An optical encoder on a motor's rear bracket needs one carrier for its lamp, mask and circuit board. Heights count from the bracket's seat; angles about the shaft, with the optics at 270°.

- Seat: recess 48 mm across, 3 mm deep. M2.5 threads at radius 17.7, 0° and 180°; a 2.4 mm blind hole, 2 mm deep, at the same radius, 60°.
- The carrier must shift about 0.1 mm each way for alignment before it is fixed.
- Shaft parts: up to 12 mm across below 7.7 mm, 15 mm from there to the disc.
- Disc: 30 mm across, underside at 9.2; track radius 13.
- Mask: 6 x 6 x 1 mm glass, 0.2 mm under the disc.
- Lamp: 4.7 mm can, base at 3.5; leads 2.54 mm apart, rising to the board at radius 18.8.
- Board: underside at 11.7. Screw holes at radius 21, 45° and every 90°; 1.55 mm locating holes at radius 21, 200° and 340°.
- About 100 °C; 20,000 a year.

Lamp, mask and sensor must stay aligned at 100 °C, so one moulding holds all three in PPS-GF40, which creeps and shrinks little.

The floor is a 2 mm ring, 47.75 mm across. It can move 0.125 mm in the recess for centring. A tapered peg at 60° lets it in one way round without hindering that movement. A flat on the rim keeps the gate's stub off the recess wall.

A tower at radius 13 holds the lamp in a well. The mask lies above it at 8 mm, in the corner of a nest 6.2 mm square and 0.5 mm deep, so its top is at 9 mm, 0.2 mm under the disc. A channel lets the lamp's leads out.

Four posts carry the board at 11.7 mm, with 1.75 mm holes for self-tapping screws. They are cored from below to keep the plastic even. Two 1.5 mm dowels place the board, and so its sensor, over the mask. A ring wall, its top at 8 mm, ties the posts together, clear of the disc.

CAD program (CadQuery, mm):

```python
"""Encoder frame. z = 0 is the bracket's seat.

Sizes ending in _AT count from the motor's mounting face, 55.3 below the seat.
KEY_PEG_ANGLE is counted on the bracket, half a turn from the frame's angles.
"""

from math import cos, radians, sin, tan
import cadquery as cq

COVER_AT = 55.3
DRAFT = 1
LEAD_IN = 0.4
GATE_ROOM = 0.6
PAN_HOLE = 2.9
KEY_PEG = 2
KEY_PEG_ANGLE = 240
GLUE = 0.03
RECESS_D, FRAME_T, FRAME_WALL, FRAME_WALL_H, FRAME_SCREW_R = 48, 2, 1.6, 8, 17.7
FRAME_D = RECESS_D - 0.25
FRAME_FLAT = FRAME_D / 2 - GATE_ROOM
POST_R, POST_D, POST_HOLE, POST_DEEP, POST_ANGLES = 21, 5.2, 1.75, 6, (45, 135, 225, 315)
DOWEL_D = 1.5
DOWEL_ANGLES = (200, 340)
GLASS = 1
DISC_AT = 64.5
TRACK_R = 13
MASK = 6
MASK_GAP = 0.2
SHIM_D = 12
MASK_AT = DISC_AT - MASK_GAP - GLASS
LAMP_D = 4.7
LAMP_AT = 58.8
LAMP_PITCH = 2.54
BOARD_T = 1.6
BOARD_AT = 67


def polar(r, angle):
    return r * cos(radians(angle)), r * sin(radians(angle))


def cones(points, z, bottom_r, top_r, height):
    """Upright cones standing at height z on the given points."""
    cone = cq.Solid.makeCone(bottom_r, top_r, height)
    return cq.Workplane("XY", origin=(0, 0, z)).pushPoints(points).eachpoint(lambda loc: cone.moved(loc))


top, mask_seat = BOARD_AT - COVER_AT, MASK_AT - COVER_AT
posts = [polar(POST_R, a) for a in POST_ANGLES]
dowels = [polar(POST_R, a) for a in DOWEL_ANGLES]

# within this play the mask is centred on the disc's tracks, before the board goes on
frame = (
    cq.Workplane("XY")
    .circle(FRAME_D / 2)
    .circle(SHIM_D / 2 + 1)
    .polarArray(FRAME_SCREW_R, 0, 360, 2)
    .circle(PAN_HOLE / 2)
    .extrude(FRAME_T)
    .faces("<Z")
    .edges(cq.selectors.RadiusNthSelector(-1))
    .chamfer(LEAD_IN)
)
# a flat keeps the gate's stub off the bracket's bore
frame = frame.cut(
    cq.Workplane("XY", origin=(0, -FRAME_FLAT - 2 * GATE_ROOM, 0))
    .box(FRAME_D, 2 * GATE_ROOM, FRAME_T, centered=(True, False, False))
)

# wall and the four posts for the board
wall = (
    cq.Workplane("XZ")
    .polyline([
        (POST_R - FRAME_WALL / 2, FRAME_T),
        (POST_R - FRAME_WALL / 2 + 0.1, FRAME_WALL_H),
        (POST_R + FRAME_WALL / 2 - 0.1, FRAME_WALL_H),
        (POST_R + FRAME_WALL / 2, FRAME_T),
    ])
    .close()
    .revolve(360, (0, 0, 0), (0, 1, 0))
)
frame = (
    frame.union(wall)
    .union(cones(posts, FRAME_T, POST_D / 2, POST_D / 2 - 0.2, top - FRAME_T))
    .cut(cones(posts, top - POST_DEEP, POST_HOLE / 2 - 0.06, POST_HOLE / 2, POST_DEEP))
    .cut(cones(posts, 0, 1.4, 1.3, top - POST_DEEP))
)

# two dowels for the board, and the peg that lets the frame in one way round
pins = (
    cq.Workplane("XY", origin=(0, 0, top))
    .pushPoints(dowels)
    .circle(DOWEL_D / 2)
    .extrude(BOARD_T)
    .faces(">Z")
    .edges()
    .chamfer(0.3)
)
frame = (
    frame.union(cones(dowels, FRAME_T, 1.5, 1.35, top - FRAME_T))
    .union(pins)
    .union(cones([polar(FRAME_SCREW_R, KEY_PEG_ANGLE - 180)], -1.5, KEY_PEG / 2 - 0.1, KEY_PEG / 2, 1.5))
)

# tower with the lamp's well, a channel for its leads, and a nest in whose corner the mask lies
tower = (
    cq.Workplane("XY", origin=(0, -TRACK_R, FRAME_T))
    .placeSketch(cq.Sketch().rect(MASK + 2.6, MASK + 2.6).vertices().fillet(1.5))
    .extrude(mask_seat + GLASS / 2 - FRAME_T, taper=DRAFT)
)
nest = (
    cq.Workplane("XY", origin=(-MASK / 2, -TRACK_R - MASK / 2, mask_seat))
    .box(MASK + 0.2, MASK + 0.2, GLASS, centered=False)
)
well = cones([(0, -TRACK_R)], LAMP_AT - COVER_AT, LAMP_D / 2 + GLUE, LAMP_D / 2 + 0.1, MASK_AT - LAMP_AT)
channel_deep = mask_seat + GLASS - FRAME_T
narrowing = 2 * channel_deep * tan(radians(DRAFT))
channel = (
    cq.Workplane("XY", origin=(0, -TRACK_R - 2, FRAME_T))
    .rect(LAMP_PITCH + 1 - narrowing, 6 - narrowing)
    .workplane(offset=channel_deep)
    .rect(LAMP_PITCH + 1, 6)
    .loft(ruled=True)
)
frame = frame.union(tower).cut(nest).cut(well).cut(channel)

result = frame
```
